If a plasma cleaner's chamber wall gets too hot, a snap-disc thermostat must stop the plasma at 60 °C. The wall is a stainless cylinder, 156.08 mm outside and only 3.04 mm thick, with vacuum behind it. We need a seat that joins the thermostat to this wall.

The thermostat has a flat sensing face 17 mm across. A bracket 32 mm long and 18.3 mm wide holds it down with two M3 x 6 screws, 24 mm apart; the bracket's ears are 0.6 mm thick. The line through the screws runs round the cylinder, not along it.

The seat lies outside the vacuum, in cabinet air. It carries only the light thermostat, but it must follow the wall's temperature and must never put the vacuum wall at risk. It is cleaned and polished together with the chamber. Quantity: 200 a year.

A flat disc on a round wall touches only along a line. At the rim of the 17 mm face the gap would be 8.5² / (2 × 78) = 0.46 mm of air, and the thermostat would lag behind the wall. The pad fills that gap: its underside is a saddle of 78.04 mm radius, its top is flat.

It also gives the screws something to hold. They reach 6 − 0.6 = 5.4 mm below the bracket's ears, more than the 3.04 mm wall has. The pad is 6 mm thick in the middle and 6.9 mm at the screws, so their tips stop more than 1 mm short of the shell.

The profile, saddle included, is cut from 19.05 mm plate; then the flat is milled and two M3 threads are tapped. The plate's thickness becomes the pad's width and just covers the 18.3 mm bracket. The length is 36 mm. I use 316L, like the chamber, so that it can be welded on and polished with it.

The part in CadQuery (millimetres):

```python
"""Thermostat pad. A saddle on the shell; its flat is z = 0."""

import cadquery as cq


def either_side(half, at=(0, 0)):
    return [(at[0] - half, at[1]), (at[0] + half, at[1])]


PLATE = 3.04
BORE = 150
SHELL_R = BORE / 2 + PLATE
PAD_W, PAD_T, PAD_H = 36, 19.05, 6
THERMOSTAT_SCREWS = either_side(12)

shell = (
    cq.Workplane("XZ")
    .center(0, -SHELL_R - PAD_H)
    .circle(SHELL_R)
    .extrude(PAD_T, both=True)
)

pad = (
    cq.Workplane("XY")
    .workplane(offset=-2 * PAD_H)
    .box(PAD_W, PAD_T, 2 * PAD_H, centered=(True, True, False))
    .cut(shell)
    .faces(">Z")
    .workplane(origin=(0, 0, 0))
    .pushPoints(THERMOSTAT_SCREWS)
    .hole(3, 2 * PAD_H)
)

result = pad
```
